Copper connection rings of a 230 V motor lie in a stack, and a separator is needed between each two.

- Datum: motor axis.
- Copper rings: 54 mm inside, 63 mm outside, flat. Their tabs reach further out to soldered pins.
- Pins: 1 mm, on a 36.1 mm radius.
- Sleeved leads: 3 mm across, on a 35 mm radius.
- A plastic wall 50.6 mm across stands inside the stack and can centre the part.
- Creepage between two ring rims: at least 3 mm.
- Height allowed for each separator: 0.6 mm.
- Heat: soldering close by, then up to 155 °C in resin.
- Three per motor, 15,000 a year.

A plain film washer does this, with no holes for anyone to line up. It has to stay inside the leads, whose sleeves begin at 33.5 mm radius. I make it 66 mm across, which leaves 0.5 mm to them and 2.6 mm to the pins.

The bore is 51 mm, so the inner wall centres it with 0.2 mm of play. It then stands 1.5 mm past the copper rims at both edges. The path from rim to rim is 1.5 + 0.5 + 1.5 = 3.5 mm, above the 3 mm asked for. Where a tab crosses the edge it is only 2 mm, and there the resin has to insulate.

PPSU film withstands the winding's heat and is stiff enough at 0.5 mm to lie flat. A steel-rule die cuts both circles at once.

CAD program (CadQuery, mm):

```python
"""Insulating washer."""

import cadquery as cq

WASHER_ID, WASHER_OD, WASHER_T = 51, 66, 0.5  # unpierced, and 1.5 past the rings on both edges

result = (
    cq.Workplane("XY")
    .circle(WASHER_OD / 2)
    .circle(WASHER_ID / 2)
    .extrude(WASHER_T)
)
```
